- A cable chain lies and rolls on this part, above a machine beam.
- It rests on two brackets only, 1,710 mm apart, because a moving bridge passes 28 mm below their seats.
- Datum: the right bracket's pair of M5 threads, 22 mm either side of the centre line. The left pair is 1,758 mm to the left.
- Chain: 90 mm wide. M4 threads in its fixed end are 38 mm left of the datum, 34 mm either side of the centre line.
- Cables enter the chain from below through an opening 64 mm long and 52 mm wide, centred 82 mm left of the datum.
- Chain and cables weigh about 4.5 kg.
- Dry indoor air; 30 a year.

Span is the problem: a flat 2 mm sheet would hang down by hundreds of millimetres. Two 28 mm lips raise the section's second moment to 19,800 mm⁴. With 90 N of chain, cables and own weight, it sags by 5 x 90 x 1,710³ / (384 x 210,000 x 19,800) = 1.4 mm, well inside the 28 mm above the bridge.

So it is a plain channel, laser cut and folded from DC01, 1,792 mm long and 110 mm wide. The 106 mm inside leaves 8 mm on each side of the chain.

The cable opening is 74 x 54 mm with 6 mm corners, a little larger than the chain's own, so that the chain's edge and not the sheet guides the cables. It lies close to the right bracket, where bending is small. The bracket holes are slots, 10 x 6 mm, which take up the brackets' spacing error.

The part in CadQuery (millimetres):

```python
"""X tray: x = 0 lies 764 mm left of the right bracket's threads, y = 0 on the centre line, z = 0 under the sheet."""

import cadquery as cq

CLEAR = {4: 4.5}

TRAY_X, TRAY_W, TRAY_H, TRAY_T = (-1010, 782), 110, 28, 2
STAND_XS = (-970, 740)

X_CHAIN_WIDTH, X_CHAIN_FIXED, X_CHAIN_AT = 90, 1547, -805
CHAIN_INLET = 60

half = TRAY_W / 2
inside = half - TRAY_T
bend = 2 * TRAY_T
flat = half - bend

# the sheet, folded square with an inside radius equal to its thickness
tray = (
    cq.Workplane("YZ", origin=(TRAY_X[0], 0, 0))
    .moveTo(-half, TRAY_H)
    .lineTo(-half, bend)
    .tangentArcPoint((-flat, 0), relative=False)
    .lineTo(flat, 0)
    .tangentArcPoint((half, bend), relative=False)
    .lineTo(half, TRAY_H)
    .lineTo(inside, TRAY_H)
    .lineTo(inside, bend)
    .tangentArcPoint((flat, TRAY_T), relative=False)
    .lineTo(-flat, TRAY_T)
    .tangentArcPoint((-inside, bend), relative=False)
    .lineTo(-inside, TRAY_H)
    .close()
    .extrude(TRAY_X[1] - TRAY_X[0])
)

# slots for the stands' screws
stand_slots = (
    cq.Workplane("XY")
    .pushPoints([(x, y) for x in (STAND_XS[0] - 24, STAND_XS[1] + 24) for y in (-22, 22)])
    .slot2D(10, 6)
    .extrude(TRAY_T)
)

# screws up through the tray into the chain's fixed end
chain_x = X_CHAIN_AT + X_CHAIN_FIXED
chain_y = X_CHAIN_WIDTH / 2 - 11
chain_holes = (
    cq.Workplane("XY")
    .pushPoints([(chain_x - 16, -chain_y), (chain_x - 16, chain_y)])
    .circle(CLEAR[4] / 2)
    .extrude(TRAY_T)
)

# wider than the chain's inlet
inlet = (
    cq.Workplane("XY", origin=(chain_x - CHAIN_INLET, 0, 0))
    .rect(2 * 37, 2 * 27)
    .extrude(TRAY_T)
    .edges("|Z")
    .fillet(6)
)

result = tray.cut(stand_slots).cut(chain_holes).cut(inlet)
```
